A copper bar in a drone's power bay joins the battery leads at 50 V and up to several hundred amperes. A dropped tool must not be able to touch it.

Datum: the floor under the bar's centre; x along the bar.

- Bar: 148 × 20 × 3 mm, underside 15 above the floor. Screw heads on it reach 22.8.
- Four heavy leads at x ±46 and ±66, with 14 mm wide lugs. Their sleeved barrels, 13 mm across, stand upright 13 mm to one side of the centreline.
- Three light leads at x 0 and ±14, with 10 mm wide lugs and 6 mm barrels, on the same side. One of the two bars has no lead at x 0.
- The lugs lie bare on the bar and end 20 mm (heavy) and 18 mm (light) from the centreline. Nuts and screw ends hang under the bar, down to 8 mm above the floor.
- The two bars lie 36 mm apart, with their leads on the same side. Lugs of the next bar end 16 mm from the centreline on the other side.
- M3 threads in the floor at x ±82.
- Must go on and come off with all leads connected.
- 60 a year.

Since the leads stay connected, the cover has to drop over them from above. It is a box open at the bottom, and its lead side is notched from the floor to the roof. Each notch is 1 mm wider than the lug it passes: 15 mm for the heavy leads and 11 mm for the light ones.

The cover alone would not keep a tool off. Under each lug the notch is open to the floor, 18 mm high, in front of the bar's edge and nuts, and the bare lugs stand out of the cover by 7 mm (heavy) and 5 mm (light). So a second resin piece, the front, closes the lead side. It is lowered from above after the cover: a 1.5 mm wall from the floor up, its inner face 20.5 mm from the centreline, with closed ends and a roof that meets the cover's over the barrels' centres. Both roofs have half-round notches, 14 and 7 mm across, which leave 0.5 mm round the barrels. The front's outside, at 22 mm, leaves 1 mm to the next cover.

On the bar without a middle light lead, a 7 mm hole would stand open above the bar's edge. For that bar, half of the 60, both pieces are printed with the place shut. A shut piece doesn't go down over a middle lead, so a swap shows at once. But a piece with the hole goes down on either bar, so whoever covers the bar without a middle lead must check that no hole is left open.

Outside, the cover measures 154 × 26 × 27 mm with 1.5 mm walls. That leaves 1.5 mm round the bar, 2.7 mm above the screw heads and 3 mm to the next bar's lugs. With its front it is 35 mm across, on bars 36 mm apart.

An ear at each end, 3 mm thick, takes an M3 screw. The front's ears, 2 mm thick, lie on top under the same screws. These must be 2 mm longer for it, M3 × 12 in place of M3 × 10, which is asked of the floor's designer. Resin insulates, and printing makes the thin posts between the notches in one piece with the roof, without a mould.

The model, in build123d, draws both pieces where they stand, and gives one at a time, since each is printed by itself. It is set to the cover for the bar with a middle light lead. PIECE = "front" gives the front, and MIDDLE_LEAD = False the pieces for the other bar:

```python
"""Bus cover, in two pieces. The cover shuts in one bar with its screws, and the front closes the lead side; the lugs' sleeved barrels stand in holes between both roofs."""

from build123d import *

CLEAR = {3: 3.4, 4: 4.5, 5: 5.5, 6: 6.6}  # ISO 273 medium
BUS_COVER, COVER_WALL = (154, 26, 27), 1.5
BUS_TERMINALS_X = (-66, -46, 46, 66)
PIECE = "cover"  # or "front": each is printed by itself
MIDDLE_LEAD = True  # False for the bar without a lead at x 0: both pieces stay shut there
TAPS_X = (-14, 0, 14) if MIDDLE_LEAD else (-14, 14)
LUG_REACH = 13
HEAVY_LUG, LIGHT_LUG = (14, 13), (10, 6)  # across the palm and the sleeved barrel
EAR = 3
EAR_REACH = 5
FRONT_Y = -22  # outer face of the front
FRONT_EAR = 2  # lies on the cover's ear, under the same screw
JOINT = 0.2  # between cover and front
ADD = Mode.ADD
CUT = Mode.SUBTRACT


def disc(d, z0, z1, at=((0, 0),), mode=ADD):
    """A round boss or hole from z0 to z1, at each place."""
    with Locations(*at), Locations((0, 0, (z0 + z1) / 2)):
        Cylinder(d / 2, abs(z1 - z0), mode=mode)


def slab(x, y, z, at=((0, 0),), mode=ADD):
    """A block between two values on each axis, at each place."""
    with Locations(*at), Locations(tuple(sum(span) / 2 for span in (x, y, z))):
        Box(*(abs(b - a) for a, b in (x, y, z)), mode=mode)


def holes(d, at):
    with Locations(*at):
        Circle(d / 2, mode=CUT)


def pair(x, y):
    return [(x, y), (-x, y)]


length, width, height = BUS_COVER
roof = height - COVER_WALL  # its underside
lugs = [(size, [(x, -LUG_REACH) for x in terminals]) for size, terminals in ((HEAVY_LUG, BUS_TERMINALS_X), (LIGHT_LUG, TAPS_X))]
with BuildPart() as cover:
    with BuildSketch():
        SlotOverall(length + 4 * EAR_REACH, 12)
        holes(CLEAR[3], pair(length / 2 + EAR_REACH, 0))
    extrude(amount=EAR)
    for wall, mode in ((0, ADD), (COVER_WALL, CUT)):
        with BuildSketch():
            RectangleRounded(length - 2 * wall, width - 2 * wall, 3 - wall)
        extrude(amount=height - wall, mode=mode)
    for (palm, barrel), at in lugs:
        half = (palm + 1) / 2
        slab((-half, half), (-half, half), (0, roof), at, CUT)  # lets the wall down over the lug
        disc(barrel + 1, 0, height, at, CUT)

with BuildPart() as front:
    slab((-length / 2, length / 2), (FRONT_Y, -width / 2), (0, height))
    slab((-length / 2 - 2 * EAR_REACH, length / 2 + 2 * EAR_REACH), (FRONT_Y, 6), (EAR, EAR + FRONT_EAR))
    slab((COVER_WALL - length / 2, length / 2 - COVER_WALL), (FRONT_Y + COVER_WALL, width), (0, roof), mode=CUT)
    slab((-length / 2 - JOINT, length / 2 + JOINT), (-width / 2 - JOINT, width), (0, height), mode=CUT)  # room for the cover
    for (_, barrel), at in lugs:
        disc(barrel + 1, 0, height, at, CUT)
    disc(CLEAR[3], 0, height, pair(length / 2 + EAR_REACH, 0), CUT)

result = {"cover": cover, "front": front}[PIECE].part
```
